A ball screw in a small positioning axis is held by a pair of angular-contact bearings. This part passes the lock nut's clamping force to their inner rings. Distances run from the outer bearing's face towards the motor.

- Shaft: 10 mm journal, threaded M10 × 1 from 4 to 20 mm.
- Bearing inner ring: 15.1 mm outside diameter; the seal beyond it must stay free.
- A fixed cap with a 22 mm bore ends at 3 mm. Its four screw heads reach 6 mm.
- Lock nut: 8 mm long, 18 mm across, with a 14 mm seating face. A hook spanner must reach round it above the screw heads.
- A coupling begins at 22 mm.
- Axial load from the axis: 95 N, besides the nut's clamping. Speed: 750 rpm.
- 60 a year.

The nut has to sit clear of the cap's screw heads, yet keep its full thread. A length of 6 mm puts its seat level with the heads. The nut then ends at 14 mm, with 6 mm of thread to spare and 8 mm of room before the coupling.

The outside is 14 mm, the same as the nut's seating face. It stays inside the 15.1 mm inner ring, so it cannot touch the seal, and it clears the fixed cap by 4 mm all round. The bore is 10.1 mm, which slides over the thread without locating on it.

Edges are broken by 0.3 mm, leaving a contact face of about 51 mm². The 95 N from the axis adds only 1.9 MPa there. Free-cutting steel stands up to the turning nut and is quick to turn from bar, complete with bore and both faces.

CAD program (build123d, mm):

```python
"""Screw spacer."""

from build123d import *

LEAD_IN = 0.4  # default edge of a bush; this spacer's edges are 0.3
JOURNAL_D = 10
SPACER_D = 14
SPACER_L = 6


def outline(points, plane=Plane.XY):
    with BuildSketch(plane) as sketch:
        with BuildLine():
            Polyline(*points, close=True)
        make_face()
    return sketch.sketch


def turned(profile):
    """Adds the profile, a list of (radius, z), turned about z."""
    revolve(outline(profile, Plane.XZ), Axis.Z)


def bush(bore, d, length, edge=LEAD_IN):
    """The profile of a ring with broken edges."""
    a, b = bore / 2, d / 2
    return [(a + edge, 0), (b - edge, 0), (b, edge), (b, length - edge), (b - edge, length), (a + edge, length), (a, length - edge), (a, edge)]


SCREW_SPACER = bush(JOURNAL_D + 0.1, SPACER_D, SPACER_L, 0.3)

with BuildPart() as spacer:
    turned(SCREW_SPACER)

result = spacer.part
```
